Two hot etchant tubes cross a cabinet one above the other and need support halfway. The nearest structure is an upright PP board, 12 mm thick, that runs parallel to them.

- Datum: the board's face toward the tubes, and its top edge.
- Tubes: PFA, 12.7 mm outside, horizontal, with axes 130 mm out from the face and 44 and 69 mm above the top edge.
- Each puts about 2 N on the support. They carry liquid at up to 60 °C.
- Fitters must be able to push the tubes in, and pull them out, from the side away from the board, without tools.
- Cables lie along the board's top edge, so the space straight above it stays free.
- The cabinet's cover is 112 mm above the top edge.
- Acid vapour; 40 cabinets a year, one support in each.

The load is tiny, so the shape follows from reach and from how the tubes go in. A single arm routed from 12 mm PP sheet does it, let 3 mm into the board and welded.

The root is 26 mm high and ends level with the board's top edge. Only beyond the face does the arm climb toward the tubes, so the cables keep their place.

Each tube snaps into a 13 mm hole that breaks out of the arm's outer edge. The edge lies 2.5 mm past the tube's axis, which leaves a mouth of 12.0 mm for a 12.7 mm tube: it goes in with a push and doesn't fall out. An edge through the axis would hold nothing. Between the two holes 12 mm of plate remain. The arm ends 85 mm above the board, well under the cover.

The model, in build123d:

```python
"""Tube hanger. x runs from the cabinet's middle and y up from the floor: the board's face is x = -556, its top edge y = 876."""

from collections import namedtuple
from build123d import *

SHEET = 12
HOUSING = 3
SUMP_W = 1160
Tube = namedtuple("Tube", "name d bore bend npt thread nut nut_l straight rise reach grip")
T8 = Tube("13", 12.7, 9.5, 40, "3/8", 9, 27, 22, 42, 22, 42, 16)
LINE_BOARD_X = 2 * SHEET - SUMP_W / 2
LINE_BOARD_TOP = 876
HOT_X = -426
HOT_ZS = (945, 920)
TUBE_LIP = 2.5


def holes(d, spots, top=SHEET, depth=None):
    """Holes from the face z = top downward, as far as z = 0 if no depth is given."""
    with Locations(*[(x, y, top) for x, y in spots]):
        Cylinder(d / 2, depth or top, align=(Align.CENTER, Align.CENTER, Align.MAX), mode=Mode.SUBTRACT)


def outline_on(plane, corners):
    """A sketch of corners (u, v), or (u, v, radius) where the corner is round."""
    with BuildSketch(plane, mode=Mode.PRIVATE) as outline:
        Polygon(*[c[:2] for c in corners], align=None)
        for u, v, radius in (c for c in corners if len(c) == 3):
            fillet(outline.vertices().sort_by_distance((u, v, 0))[0], radius)
    return outline.sketch


def cut_out(*corners, thick=SHEET, on=Plane.XY, mode=Mode.ADD):
    extrude(outline_on(on, corners), thick, dir=on.z_dir, mode=mode)


HANGER_ROOT_Z = 850


def tube_jaws(at):
    """The hot tubes snap into holes that break out of the plate's edge."""
    holes(T8.d + 0.3, [(at, z) for z in HOT_ZS])


root, edge, top = LINE_BOARD_X - HOUSING, HOT_X + TUBE_LIP, HOT_ZS[0] + 16
with BuildPart() as piece:
    cut_out((root, HANGER_ROOT_Z), (root + 16, HANGER_ROOT_Z), (edge, HOT_ZS[1] - 20), (edge, top), (edge - 24, top), (root + 16, LINE_BOARD_TOP, 10), (root, LINE_BOARD_TOP))
    tube_jaws(HOT_X)

result = piece.part
```
